Two servos stand tail to tail in a robot's thigh. Your piece goes between their end faces and sets the distance of their output axes, which must be 61.6 mm; each axis lies 30.3 mm from its case's end.

Datum: x from the underside of the servo ears toward the case floor, y from the middle. The end faces are 20 wide and run from x −8.5 to 27. Between x −5.5 and 0.5 they are machined back by 0.1 mm, where an ear was removed.

Side plates 1.5 mm thick run past the joint in front and behind, with their inner faces at y ±10.1, from x 0 to 21.5, and are bonded to the cases' sides with 0.1 mm of glue. They should not be able to shift along x. Your piece is bonded to the end faces only on the cases' middle shells, from x 0.2 to 22.8, as lids and floors must stay free for service, and the servos are pushed against it while the glue cures. When a servo stalls, one edge of the joint is pressed with 83 N. We need 100 a year.

The axes fix the thickness: 61.6 − 2 × 30.3 = 1 mm. Sheet comes in that gauge, so a flat laser blank of 5052 does the job with no fold and no machining.

The blank is 38.5 by 23.2 mm and covers the end faces but for 0.1 mm along its notches. The cases therefore bear on their moulded surfaces, and the machined band stays 0.1 mm clear.

Each long edge has a notch from x −0.3 to 21.8, in which a side plate lies with 0.3 mm of play at either end. The glue on the cases' sides keeps the plate from shifting along x; the shoulders of the notch only catch it after 0.3 mm, should the glue let go. The notch's bottom stays 0.2 mm away from the plate, so the side plates seat on the cases and not on this piece. Outside the notches the edges end flush with the side plates' outer faces. The outer corners are rounded to 1 mm.

The model, in build123d:

```python
"""Thigh divider. x = 0 is the ears' underside. The side plates, here called straps, lie in its two notches."""

from collections import namedtuple
from build123d import *

SHEET = 1.5
THIN = 1  # thickness of this piece
GAP = 0.3  # play of a strap at either end of its notch
Servo = namedtuple("Servo", "length width axis down up cover collar pitch rows horn horn_face horn_screws")
STANDARD = Servo(length=40.4, width=20, axis=10.1, down=27, up=8.5, cover=11, collar=12, pitch=49.5, rows=(-5, 5), horn=24, horn_face=16.6, horn_screws=14)
STRAP_W = 21.5
BOND = 0.1  # glue line between a strap's web and the servos' sides
STRAP_SIDE = STANDARD.width / 2 + BOND
DIVIDER_IN, DIVIDER_OUT = 10.5, 28  # from the ears' underside


def span(x0, x1, y0, y1):
    """A rectangle by its limits."""
    with BuildSketch() as area:
        with Locations(((x0 + x1) / 2, (y0 + y1) / 2)):
            Rectangle(abs(x1 - x0), abs(y1 - y0))
    return area.sketch


edge = STRAP_SIDE + SHEET
with BuildPart() as divider:
    with BuildSketch():
        add(span(-DIVIDER_IN, DIVIDER_OUT, -edge, edge))
        fillet(vertices(), 1)
        for s in (1, -1):
            add(span(-GAP, STRAP_W + GAP, s * (STANDARD.width / 2 - BOND), s * edge), mode=Mode.SUBTRACT)
    extrude(amount=THIN)

result = divider.part
```
